- Holds the punch at the lower end of a bench press's ram.
- Punches: 16 mm shanks, supplied by the user, up to 2 kg. They are changed often with a hand key, and a stuck one must be removable.
- Ram: M16 x 1.5 thread, which reaches 17.5 into the holder from its upper face. That face is jammed against a 4 mm guide plate by a nut above.
- Load: 1,962 N upward from the punch, in line with the ram, 30 times a minute.
- The punch must stand true to the ram.
- Every millimetre of the holder's length is lost from the working space below it.
- Handled daily, with oil and metal dust about.
- 3,000 a year.

Punch and ram stand end to end here, so the length is a sum: 22 for the socket, 4.5 for a floor and 22 for the ram's thread with its run-out, 48.5 mm in all.

The holder is turned from C45 and plated against rust. Outside and socket are cut in one chucking. A collet then grips that outside while the upper face and the thread are cut, so that the socket stands true to the ram.

- **Socket 16 H7, 22 deep.** It holds a 16 mm shank upright with little play.
- **Floor 4.5 thick.** The punch's end bears on it, so the screw that grips the shank doesn't carry the pressing force. Shear round the 14.5 tapping hole is 1,962 N / (π × 14.5 × 4.5 mm²) = 9.6 MPa.
- **Outside 30.** The wall beside the socket is 7 mm, enough thread for an M6 side screw that grips the shank.
- **Thread 19 deep.** The ram's 17.5 mm doesn't bottom, so the holder jams on the guide plate.
- **Drift hole of 6 through the floor.** With the holder off the ram, a stuck punch is driven out through it.

The model, in build123d:

```python
"""Tool holder. The punch bears on the floor between its socket and the ram's thread.

z = 0 is the holder's lower end, and the ram enters from above. RAM_SHOULDER and the constants
that end in _Z are heights over the underside of the press's base.
"""

import math
from build123d import *

M6 = (6, 1)
CHAMFER = 0.5
RAM_THREAD = (16, 1.5)
RAM_RELIEF = 2.5
RAM_SHOULDER = 173
HOLDER_D = 30
HOLDER_Z = 110
TOOL_SCREW_Z = 125
HOLDER_THREAD_L, HOLDER_RUN_OUT = 19, 3
TOOL_D, TOOL_DEPTH, DRIFT_D = 16, 22, 6  # 16 H7 punch socket, and a hole for driving a punch out
GUIDE_PLATE_T = 4
RAM_NUT_H = 8
GUIDE_PLATE_Z = RAM_SHOULDER - RAM_RELIEF - RAM_NUT_H - GUIDE_PLATE_T
HOLDER_L = GUIDE_PLATE_Z - HOLDER_Z
FOOT = (Align.CENTER, Align.CENTER, Align.MIN)
RIGHT = (1, 0, 0)
UP = (0, 0, 1)
DOWN = (0, 0, -1)


def toward(origin, way, x_way=None):
    """A place whose z points along way."""
    return Plane(origin, x_dir=x_way, z_dir=way).location


def boss(d, origin, way, length, mode=Mode.ADD):
    with Locations(toward(origin, way)):
        Cylinder(d / 2, length, align=FOOT, mode=mode)


def drill(d, origin, way, depth):
    boss(d, origin, way, depth, Mode.SUBTRACT)


def tap_drill(thread):
    """Stock drills go in tenths up to 13, and in halves above."""
    core = thread[0] - thread[1]
    return round(core, 1) if core < 13 else math.floor(2 * core) / 2


def tap(thread, origin, way, depth, run_out=None):
    """A thread at its major diameter, and the tap drill's hole beyond it."""
    d, pitch = thread
    drill(tap_drill(thread), origin, way, depth + (3 * pitch if run_out is None else run_out))
    drill(d, origin, way, depth)


with BuildPart() as part:
    Cylinder(HOLDER_D / 2, HOLDER_L, align=FOOT)
    drill(TOOL_D, (0, 0, 0), UP, TOOL_DEPTH)
    chamfer(part.edges().group_by(Axis.Z)[0] + part.edges().group_by(Axis.Z)[-1], CHAMFER)
    tap(RAM_THREAD, (0, 0, HOLDER_L), DOWN, HOLDER_THREAD_L, HOLDER_RUN_OUT)
    Hole(DRIFT_D / 2)
    tap(M6, (0, 0, TOOL_SCREW_Z - HOLDER_Z), RIGHT, HOLDER_D)

result = part.part
```
